An aluminium piston head of 40.2 mm must not touch its honed and anodised 41 mm aluminium bore. A ring in a groove of the head, 38.0 mm at the root and 2.7 mm wide, has to keep them apart while the piston slides 18 mm to and fro, greased, for 400,000 cycles. Sideways load reaches 830 N at 10 bar, and the temperature runs from -10 to 70 °C. The ring must go on over the head by hand; 20,000 are needed a year.

Acetal slides well on anodised aluminium with grease, and moulds to size with its gap already in it. The band is 40.8 mm outside and 1.4 mm thick, so it sits on the groove's root and runs with 0.1 mm of play all round. The head has 0.4 mm, so the band always touches first.

At 2.5 mm wide it has 0.2 mm of end float in the groove. The load spreads over about 2.5 x 38 mm, which is 9 MPa at worst, low for acetal.

To pass over the head the band must spring open by π x 2.2 = 7 mm, hence the split. The gap is 1.5 mm. Warming by 50 °C lengthens the band by about 0.7 mm, so the ends don't meet and jam it in the bore.

The model, in OpenSCAD:

```openscad
// Guide band.

$fn = 192;

BORE = 41;
BAND_T = 1.4;
BAND_W = 2.5;
BAND_GAP = 1.5;
PLAY = 0.2;

eps = 0.01;

module tube(outer, inner, low, high) {
    translate([0, 0, low])
        linear_extrude(height = high - low)
            difference() {
                circle(d = outer);
                circle(d = inner);
            }
}

seat = BORE;

difference() {
    tube(seat - PLAY, seat - PLAY - 2 * BAND_T, -BAND_W / 2, BAND_W / 2);
    translate([0, seat / 2, 0])
        cube([BAND_GAP, 4 * BAND_T, BAND_W + 2 * eps], center = true);
}
```
